To keep the play of a gauge's gear train on one side, a spring must urge the pointer shaft toward zero with at least 0.03 N·mm at rest and at most 0.2 N·mm anywhere. It starts a quarter turn loaded and follows the shaft through another 350 degrees; its inner end is held in a groove 3.6 mm in diameter and 0.4 mm wide, and its outer end in a slotted tab, 0.8 mm thick, whose near face lies 7 mm to the left of the axis and 3.8 mm above it. It may use 9 mm of radius and 2.5 mm of axial room, indoors and dry; 200,000 a year.

Over more than a full turn the torque must stay low, which calls for a long, thin strip. Hard-rolled phosphor bronze, 0.1 x 0.4 mm, is coiled in twelve half turns and a wider last one, about 146 mm in all.

The half turn held in the groove, 5.8 mm, and the last 1.7 mm of the leg, from the tab's near face on, do not bend, so 138 mm work. The rate is 110,000 x 0.0000333 / 138 = 0.0265 N·mm per radian. That gives 0.04 N·mm at rest and 0.204 N·mm at 440 degrees, where the strip sees about 305 MPa. As drawn, the spring therefore exceeds the limit of 0.2 N·mm by 2%. Before it is made, the strip's thickness must come down from 0.1 to 0.095 mm, which gives 0.036 N·mm at rest and 0.175 N·mm at 440 degrees.

The first half turn hugs the groove. Each further half turn is 0.25 mm larger in radius, so neighbouring coils lie 0.4 mm apart and do not rub. The last swings out to 7 mm and ends in a straight leg, 5.5 mm long, which passes through the tab and out beyond it. The strip is formed on a coiler.

CAD program (build123d, mm):

```python
"""Hairspring."""

from build123d import *

ANCHOR_R = 7
HAIR_T = 0.1
HAIR_W = 0.4
HAIR_PITCH = 0.5
HAIR_HALF_TURNS = 12
HAIR_LEG = 5.5
COLLAR_D = 3.6


def hair_radii():
    """Half turns of the hairspring: the first hugs the collar, the last swings out to the tab."""
    radii = [(COLLAR_D + HAIR_T) / 2 + k * HAIR_PITCH / 2 for k in range(HAIR_HALF_TURNS)]
    return radii + [(radii[-1] + HAIR_PITCH / 2 + ANCHOR_R) / 2]


with BuildPart() as spring:
    with BuildLine():
        x = hair_radii()[0]
        for k, radius in enumerate(hair_radii()):
            x = (CenterArc((x - radius * (-1) ** k, 0), radius, 180 * k, -180) @ 1).X
        Line((x, 0), (x, HAIR_LEG))
    with BuildSketch(Plane((hair_radii()[0], 0), (1, 0, 0), (0, -1, 0))):
        Rectangle(HAIR_T, HAIR_W)
    sweep()

result = spring.part
```
